Inside a pool robot's dry housing this part holds the battery down and carries the circuit board. Datum: top of the steel ballast, at the housing's centre.

- Battery: 115 × 67 mm, 315 g, on foam, top at z = 22.8 when pressed home. Its leads leave at the −x end, between y = −21 and −11.
- Ballast must be clamped at four posts at (±36, ±40), which take 3.5 × 13 mm screws from above.
- Board: 100 × 60 mm, underside at z = 32.8, holes at (±45, ±25) for 2.9 mm screws.
- The housing's walls leave y ±46.4.
- The lid, lowered last, has a hollow 45.5 × 78 mm (x × y) above z = 51.5. The motors' loose leads lie under it and must not stray on to the seal outside.
- It must not feed a fire.
- 30,000 a year.

One set of screws can hold ballast, battery and board, if one piece ties them together. That is a 2.5 mm plate lying on the battery, with four legs 22.8 mm long that stand on the ballast. The screws go down inside the legs, so tightening them clamps the steel and presses the battery into its foam by a fixed amount.

The plate's round ears over the legs have a radius of 5.9 mm, which just surrounds the legs and leaves 0.5 mm a side to the housing's walls. With 6.3 mm they would reach y = ±46.3, only 0.1 mm short of the walls, and mouldings of this width vary by more than that, so some would jam.

Two short ribs at each end of the plate hang 12 mm down and stop the battery from sliding; they stand clear of its leads. Above, four bosses and three plain pegs carry the board 10 mm over the plate's underside.

Two fences, 36 mm long, stand at y = ±34.6 and rise to z = 69.5, well into the lid's hollow. They hold the motors' leads between them while the lid comes down.

Next to lithium cells I want a flame-retardant plastic, so it is ABS V0, moulded in a plain two-part tool.

The part in FreeCAD (millimetres):

```python
"""Board carrier. It holds the battery down, and its legs clamp the ballast; z = 0 is its underside."""

import math
import FreeCAD as App
import Part
from FreeCAD import Vector

BALLAST_T = 2.5
BALLAST_PLATES = 4
BALLAST_Z = 20.5
BALLAST_TOP = BALLAST_Z + BALLAST_PLATES * BALLAST_T
LEGS = [(sx * 36, sy * 40) for sx in (-1, 1) for sy in (-1, 1)]
CELLS, CELL_D, PACK_W, PAD_T, PAD_SQUEEZE = 6, 18.5, 67, 4, 1.2  # 18650 cells
PACK_L, PACK_H, PACK_Z = CELLS * CELL_D + 4, CELL_D + 1.5, BALLAST_TOP + PAD_T - PAD_SQUEEZE
CARRIER_Z, CARRIER_T = PACK_Z + PACK_H, 2.5
FENCE_L, FENCE_Y, FENCE_TOP = 36, 34.6, 100  # two fences reach up into the lid, and keep the motors' leads off the seal
BOARD_Z = CARRIER_Z + 10
BOARD_SCREWS = [(sx * 45, sy * 25) for sx in (-1, 1) for sy in (-1, 1)]
TAPPING = {2.9: (5.5, 2.4, 2.3, 3.2, 6.5), 3.5: (6.6, 2.9, 2.8, 3.9, 7.5), 3.9: (7.4, 3.2, 3.1, 4.3, 8.5)}


def slope(degrees):
    return math.tan(math.radians(degrees))


def post(x, y, z0, z1, d, draft=0.6):
    """A round boss or core pin that is d across at z0 and widens toward z1 by its draft."""
    height, base, axis = abs(z1 - z0), Vector(x, y, z0), Vector(0, 0, z1 - z0)
    if not draft:
        return Part.makeCylinder(d / 2, height, base, axis)
    return Part.makeCone(d / 2, d / 2 + height * slope(draft), height, base, axis)


def cored(x, y, mouth, end, d):
    """A cored hole that is d across half way down."""
    return post(x, y, end, mouth, d - abs(mouth - end) * slope(0.55), 0.55)


def rib(a, b, z0, z1, t, draft=0.6):
    """A straight rib from a to b that is t thick at z0 and thickens toward z1."""
    start = Vector(a[0], a[1], z0)
    run = Vector(b[0], b[1], z0) - start
    height, grow = abs(z1 - z0), abs(z1 - z0) * slope(draft)
    # the wedge's x runs along the rib, and its y from z0 to z1
    wedge = Part.makeWedge(0, 0, -t / 2, -t / 2 - grow, -grow,
                           run.Length, height, t / 2, t / 2 + grow, run.Length + grow)
    up = Vector(0, 0, z1 - z0)
    wedge.Placement = App.Placement(start, App.Rotation(run, up, run.cross(up), "XYZ"))
    return wedge


def rounded_plate(x, y, length, width, r):
    """A plate as thick as the carrier, centred on x, y, with rounded corners."""
    box = Part.makeBox(length, width, CARRIER_T, Vector(x - length / 2, y - width / 2, 0))
    corners = [e for e in box.Edges if e.BoundBox.ZLength > CARRIER_T / 2]
    return box.makeFillet(r, corners)


foot, top = BALLAST_TOP - CARRIER_Z, BOARD_Z - CARRIER_Z

carrier = rounded_plate(0, 0, PACK_L + 6, PACK_W + 6, 6)
# just covers the leg, and stays 0.5 mm clear of the housing's wall
carrier = carrier.fuse([Part.makeCylinder(5.9, CARRIER_T, Vector(x, y, 0)) for x, y in LEGS])
carrier = carrier.cut([rounded_plate(x, 0, 24, 40, 4) for x in (-17, 17)]).removeSplitter()

added = [post(x, y, foot, 1, 11.2) for x, y in LEGS]
added += [rib((s * (PACK_L / 2 + 1.3), y - 4.5), (s * (PACK_L / 2 + 1.3), y + 4.5), -12, 1, 1.8)
          for s in (-1, 1) for y in (-27.5, 27.5)]  # outside the pack's leads
added += [rib((-FENCE_L / 2, s * FENCE_Y), (FENCE_L / 2, s * FENCE_Y), FENCE_TOP - CARRIER_Z, 1, 1.6) for s in (-1, 1)]
added += [post(x, y, top, 1, TAPPING[2.9][4] - 0.5) for x, y in BOARD_SCREWS]
added += [post(x, 0, top, 1, 3) for x in (-46, 0, 47)]
carrier = carrier.fuse(added).removeSplitter()

carrier = carrier.cut([post(x, y, foot + CARRIER_T, CARRIER_T, 7.2) for x, y in LEGS])
holes = [post(x, y, foot, 0, TAPPING[3.5][3], 0) for x, y in LEGS]
holes += [cored(x, y, top, 1.4, TAPPING[2.9][2]) for x, y in BOARD_SCREWS]
carrier = carrier.cut(holes).removeSplitter()

result = carrier
Part.show(result)
```
